A trolling motor is locked at its tilt angle by a crosspiece that sits in notches on both sides of the clamp bracket. Please design the crosspiece.

The bracket's cheeks are cast aluminium, 7 mm thick, with 100 mm between their inner faces. The notches are 8.6 mm wide. Their roots are 92 mm below the hinge axis, and they are about 8.8 mm deep where the piece enters from below. The swinging casting guides it in a straight slot, also 8.6 mm wide, right up to the cheeks. A 5 mm rod with an M5 end comes down at mid-length, pulls the piece up into the notches and pushes it 10.6 mm down to release.

The propeller's thrust makes 151 N m about the hinge. The piece is under water spray and must not seize. One per motor, 30,000 a year.

The torque acts about 96 mm from the hinge, so the bar carries 151/0.096 = 1,570 N, or 785 N at each cheek. The casting supports it right up to the cheeks, so it is loaded almost purely in shear: 785 N on 80 mm² is 10 MPa.

The softer aluminium notch matters more. A flat-sided bar bears on 7 x 8.8 mm, which is 13 MPa. A round bar would touch along a line and dent the notch, so I use rectangular stock.

The bar is 8 mm wide, with 0.3 mm a side in notch and slot, so that it moves freely when dirty. It is 10 mm high, which fills the notch's depth and gives the M5 thread a full hold. At 115 mm long it spans both cheeks and ends 0.5 mm past each.

Stainless 304 resists the water uncoated. The bar is sawn to length, drilled and tapped at the centre.

The model, in OpenSCAD:

```openscad
// Latch bar, lying along y. The origin is the middle of its top face, which is
// 92 mm below the level of the hinge axis when latched.

$fn = 96;

BAR_W = 8;
BAR_H = 10;
BAR_L = 115;
ROD_D = 5;

eps = 0.01;

difference() {
    translate([-BAR_W / 2, -BAR_L / 2, -BAR_H])
        cube([BAR_W, BAR_L, BAR_H]);

    // M5
    translate([0, 0, -BAR_H - eps])
        cylinder(d = ROD_D, h = BAR_H + 2 * eps);
}
```
